Rain must be kept off the top joint of an outdoor switch, where a cast back and a plastic front end together in a level edge. Taking that edge as height zero, x from the centre line and z forward, the two are 195 mm wide, reach from z = -24 at the back, where the flat is 118 wide, to z = 34.6 at the front, and have sloping front corners; the casting offers two upright M3 threads, 7 deep, at x = ±85.5, z = 10. The space under the cover is outside the unit's seals, and the cover may rise 30 mm at most. Make it for 4,000 units a year.

The job is to shed water, not to seal, so this is a plain lid in flame-retardant polycarbonate with 2.5 mm walls. It is moulded in a two-plate tool, and its sides lean 1.5 degrees to leave it.

It stands 26 mm high. A pocket at each end takes the screw's head down to 7 mm above the joint, so an M3 x 12 reaches 5 mm into the casting. The pockets are open to the side, so water runs out of them.

Below each pocket a 7 mm boss comes down to the casting and takes the screw's force. The rim itself stays 0.2 clear of the edge, so it can't rock on an uneven joint. Large rounded shoulders and a 3 mm step shape the top.

The model, in CadQuery:

```python
"""Cap, upright on the joint: x across, y to the back, z up, so that the brief's z is -y here.

The functions for the unit's outline, half_width to side and face_section, instead take y as the height above the unit's foot, with the joint at 304, and z as forward."""

from math import radians, tan
import cadquery as cq

HEIGHT = 330
WIDTH = 196.5
FRONT = 36
WALL = 2.5
DRAFT = 0.7
WIDEST_AT, SIDE_BOW, CROWN_AT, FRONT_BOW = 255, 2050, 205, 3600  # heights and radii of the two bows
CHAMFER, CHAMFER_SLOPE, SIDE_LEAN, SIDE_R = 24.5, 0.7, 0.11, 6
CAP_SEAM = 304
PART_Z, PART_LEAN, PART_RISE, BACK_FLAT = -12, 0.03, 0.17, 59  # where shell and chassis meet
CAP_BAND, CAP_LEDGE, CAP_EDGE, CAP_SHOULDER, CAP_GAP = 8.5, 3, 3, 13, 0.2
CAP_SCREW, CAP_POCKET, CAP_FLOOR = (85.5, 10), 14, 7
CAST_RIM = 4.5
BACK_TOP = -24


def half_width(y):
    return WIDTH / 2 - (y - WIDEST_AT) ** 2 / (2 * SIDE_BOW)


def front(y):
    return FRONT - (y - CROWN_AT) ** 2 / (2 * FRONT_BOW)


def parting(x, y):
    return PART_Z + PART_LEAN * y + PART_RISE * max(abs(x) - BACK_FLAT, 0)


def side(y, z):
    return half_width(y) - SIDE_LEAN * (z - parting(half_width(y), y))


def both(points):
    """A right half and its mirror image, as one outline."""
    return [*points, *[(-x, y) for x, y in reversed(points)]]


def peg(x, y, z0, z1, d, draft=DRAFT):
    """A round boss or core pin, d across at its tip z1."""
    length = abs(z1 - z0)
    return cq.Solid.makeCone(
        d / 2 + length * tan(radians(draft)), d / 2, length, cq.Vector(x, y, z0), cq.Vector(0, 0, z1 - z0)
    )


def face_section(y):
    """Flat front, chamfer and leaning side at height y."""
    kink, top = half_width(y) - CHAMFER, front(y)
    run = (side(y, top) - kink) / (1 - SIDE_LEAN * CHAMFER_SLOPE)
    return [(kink + run, top - CHAMFER_SLOPE * run), (kink, top)]


def cap_section(outline, z, depth):
    """The outline at height z, drawn in by depth and draft, with round corners."""
    wire = cq.Wire.makePolygon([cq.Vector(x, -y, 0) for x, y in reversed(outline)], close=True)
    wire = wire.offset2D(-depth - 0.01 - z * tan(radians(1.5)), "intersection")[0]
    section = cq.Sketch().face(wire).vertices().fillet(SIDE_R + 1 - depth).reset()
    return section.moved(cq.Location(cq.Vector(0, 0, z)))


def cap_form(depth):
    """The cap, upright on its seam, depth under its skin."""
    w, top = half_width(CAP_SEAM), HEIGHT - CAP_SEAM - depth
    shoulder, corner = face_section(CAP_SEAM)
    rim, slant = (w + 0.3, parting(w, CAP_SEAM) - CAST_RIM), (w - BACK_FLAT) / (parting(w, CAP_SEAM) - CAST_RIM - BACK_TOP)
    lower = both([(BACK_FLAT, BACK_TOP), rim, shoulder, corner])
    upper = both([(BACK_FLAT + CAP_LEDGE * slant, BACK_TOP + CAP_LEDGE), rim, shoulder, (corner[0] - 3, corner[1] - CAP_LEDGE)])
    form = (
        cq.Workplane("XY")
        .placeSketch(
            cap_section(lower, -depth * 10, depth),
            cap_section(lower, CAP_BAND - depth / 2, depth),
            cap_section(upper, CAP_BAND + CAP_LEDGE - depth / 2, depth),
            cap_section(upper, top, depth),
        )
        .loft(ruled=True)
        .faces(">Z")
        .edges()
        .fillet(CAP_EDGE - depth)
    )
    shoulders = (
        cq.Workplane("XZ")
        .polyline(both([(w + 3.5 - depth, -30), (w - 2.5 - depth, top + 0.05)]))
        .close()
        .extrude(50, both=True)
        .edges("|Y and >Z")
        .fillet(CAP_SHOULDER - depth)
    )
    return form.intersect(shoulders)


def cap_pocket(s, grow=0):
    """The screw pocket on side s, grown all round, that widens toward the top."""
    x, y, r = CAP_SCREW[0], -CAP_SCREW[1], CAP_POCKET / 2
    x0, x1, z0, z1 = x + 2 - r, x + 35, CAP_FLOOR - grow, 40

    def section(more):
        return cq.Sketch().rect(x1 - x0 + 2 * more, 2 * r + 2 * more).vertices().fillet(r - 0.2 + more).reset()

    return (
        cq.Workplane("XY", origin=(s * (x0 + x1) / 2, y, z0))
        .placeSketch(
            section(grow),
            section(grow + (z1 - z0) * tan(radians(1.5))).moved(cq.Location(cq.Vector(0, 0, z1 - z0))),
        )
        .loft(ruled=True)
    )


hollow = cap_form(WALL)
for s in (-1, 1):
    hollow = hollow.cut(cap_pocket(s, 0.65 * WALL))

cap = cap_form(0).cut(hollow)
for s in (-1, 1):
    cap = cap.cut(cap_pocket(s))
cap = cap.cut(cq.Workplane("XY", origin=(0, 0, -5)).box(220, 100, 5 + CAP_GAP, centered=(True, True, False)))
for s in (-1, 1):
    cap = cap.union(cq.Workplane(obj=peg(s * CAP_SCREW[0], -CAP_SCREW[1], CAP_FLOOR - 1, 0, 7)))
    cap = cap.cut(cq.Workplane(obj=peg(s * CAP_SCREW[0], -CAP_SCREW[1], 0, CAP_FLOOR, 3.4)))

result = cap
```
